Design the catch that holds a gemstone's spindle at each of 64 positions. Datum: spindle axis at (0, 0), with z 0 on the carrier's face.

The gear has 64 teeth of module 0.6, 20 degree pressure angle, and is 6 mm wide from z 0. The catch engages it at the top, on the y axis. It pivots on a shoulder screw 3.98 mm across and 6 long at (-18, 20.5). A spring 3.6 mm across, 10 long as fitted, pushes up with 7 N at x -28 from a seat at y 8.5; the block round that seat ends at y 16.2. A drum 42 mm across turns above z 6.5.

A finger presses the catch free, with 3 to 15 N. Engaged, it must allow no shake and hold 0.04 N m. Some water and grit. One per machine, 200 machines a year.

To hold without shake, the tooth has to wedge. I give it straight 20 degree flanks, like a rack, and end it 0.27 mm short of the gear's root, so it seats on both flanks.

The spring acts 10 mm from the pivot and the tooth 18, so about 4 N presses the tooth in. On 20 degree flanks that holds about 0.17 N m, even without friction.

The tail runs out to x -34. A finger there, about 15 mm from the pivot, needs 7 x 10 / 15 = 4.7 N to start and about 6 N at full lift. Six degrees raises the tooth 1.9 mm, and 1.1 frees it. The tail's underside is at y 17.5, which leaves room for that swing, and a shallow 3.8 mm pocket keeps the spring in place.

It is milled from phosphor bronze, 5.9 mm thick, so it turns freely under the screw's head and clears the drum. Corners away from the tooth have 2 mm radii.

The model, in CadQuery:

```python
"""Pawl."""

from math import radians, tan
import cadquery as cq

MODULE = 0.6
TEETH = 64
PIVOT = (-18, 20.5)
PIVOT_D = 4
PAWL_T = 5.9
PAWL_UNDER = 17.5
PAWL_SPRING_X = -28
SEAT_D = 3.8
SEAT_Y = (8.5, 18.5)

pitch = MODULE * TEETH / 2
flank = [(0.77 * MODULE + rise * tan(radians(20)), pitch + rise) for rise in (-0.8 * MODULE, 3.8, 7.8)]  # a rack tooth
rounded = [flank[2], (PIVOT[0], 25.5), (-34, 24), (-34, PAWL_UNDER), (-23, PAWL_UNDER), (-16, 15), (-10, 21.5), (-flank[1][0], flank[1][1])]

pawl = (
    cq.Workplane("XY")
    .polyline([flank[0], *rounded, (-flank[0][0], flank[0][1])])
    .close()
    .extrude(PAWL_T)
    .edges("|Z")
    .filter(lambda e: abs(e.Center().x) > MODULE)  # all but the tooth's tip
    .fillet(2)
    .moveTo(*PIVOT)
    .circle(PIVOT_D / 2)
    .cutThruAll()
)

seat = (
    cq.Workplane("XZ", origin=(PAWL_SPRING_X, SEAT_Y[1], PAWL_T / 2))
    .circle(SEAT_D / 2)
    .extrude(2)
)

result = pawl.cut(seat)
```
